- Supports a flat, fan-shaped sensor board on top of a robot's eye and points it 25° upward at a lamp.
- Datum: the eye's turning axis, on the top face of the circuit board below; y is forward.
- Below: two M3 x 16 screws at y = 14 mm, 5 mm left and right. They have 5.6 mm heads and clamp this piece and the board to posts.
- The circuit board ends at y = 18 mm. A ribbon socket behind ends at y = -1.5 mm.
- Sensor board: 2 mm thick, with a straight lower edge 23 mm wide. That edge lies at y = 3 mm, 7 mm up, and the board rises forward from it at 25°.
- Its holes for M2 x 6 screws are 8.5 mm left and right, 3.5 mm up the slope.
- The sensor board must come off by itself.
- The load is a few grams. Two a year.

The job is to hold an angle, so I make the foot one solid piece with the slope cut into it. It is milled from acetal, which also insulates between the two boards.

A block from y = 3 to 10 mm carries the sloping seat, which rises from 7 to just over 10 mm. In front of it a 3 mm flange takes the two M3 screws. Their heads clear the block by 1.2 mm and lie under the sensor board, so they go in first. The sensor board then comes off without loosening anything below.

The M2 threads are square to the slope and 5 mm deep. A 6 mm screw uses 4 mm of that after the board.

The foot is 23 mm wide, like the sensor board's lower edge, and ends flush with the circuit board in front. Behind, 4.5 mm stay free to the ribbon socket. The outline is a plain stepped block, and only the seat needs an angled set-up.

The model, in build123d:

```python
"""Fan foot. Tips the fan upward."""

from collections import namedtuple
from math import cos, radians, sin, tan
from build123d import *

CLEAR = {2: 2.2, 2.5: 2.7, 3: 3.4}  # clearance holes
PITCHES = {2: 0.4, 2.5: 0.45, 3: 0.5}
LEAD_IN = 0.3
EYE_POSTS = [(-5, 14), (5, 14), (-5, -34)]  # x and y of the posts under the circuit board; the first two take this piece's screws
FOOT_HALF, FOOT_Y, FOOT_FLANGE, FOOT_H, FAN_TILT = 11.5, (3, 10, 18), 3, 7, 25
FAN_SCREW = (8.5, 3.5)
FAN_TAP = 5


def toward(point, length, angle):
    return point[0] + length * cos(radians(angle)), point[1] + length * sin(radians(angle))


def both(x, *rest):
    return [(x, *rest), (-x, *rest)]


Bore = namedtuple("Bore", "at along d depth kind through lead_in", defaults=["drill", False, LEAD_IN])


def bore_cutters(bores):
    """The room of each hole, with the drill's point and, on rod and pin seats, a lead-in."""
    cutters = []
    for bore in bores:
        r = bore.d / 2
        mouth = [(r + bore.lead_in, 0), (r, bore.lead_in)] if bore.kind in ("seat", "ream") else [(r, 0)]
        core = r - PITCHES[bore.d] / 2 if bore.kind == "tap" else r
        run_out = [(core, bore.depth), (core, bore.depth + 1.5)] if bore.kind == "tap" else []
        tip = (run_out[-1][1] if run_out else bore.depth) + core / tan(radians(59))
        outline = Wire.make_polygon([(x, 0, z) for x, z in [(0, 0), *mouth, (r, bore.depth), *run_out, (0, tip)]])
        cutters.append(Plane(bore.at, z_dir=bore.along) * Solid.revolve(Face(outline), 360, Axis.Z))
    return cutters


FOOT_BORES = [Bore((*at, FOOT_FLANGE), (0, 0, -1), CLEAR[3], FOOT_FLANGE) for at in EYE_POSTS[:2]] + [
    Bore(at, (0, sin(radians(FAN_TILT)), -cos(radians(FAN_TILT))), 2, FAN_TAP, "tap") for at in both(FAN_SCREW[0], *toward((FOOT_Y[0], FOOT_H), FAN_SCREW[1], FAN_TILT))]
FOOT_CREST = FOOT_H + (FOOT_Y[1] - FOOT_Y[0]) * tan(radians(FAN_TILT))

with BuildPart() as part:
    with BuildSketch(Plane.YZ):
        Polygon((FOOT_Y[0], 0), (FOOT_Y[2], 0), (FOOT_Y[2], FOOT_FLANGE), (FOOT_Y[1], FOOT_FLANGE), (FOOT_Y[1], FOOT_CREST), (FOOT_Y[0], FOOT_H), align=None)
    extrude(amount=FOOT_HALF, both=True)
    add(bore_cutters(FOOT_BORES), mode=Mode.SUBTRACT)

result = part.part
```
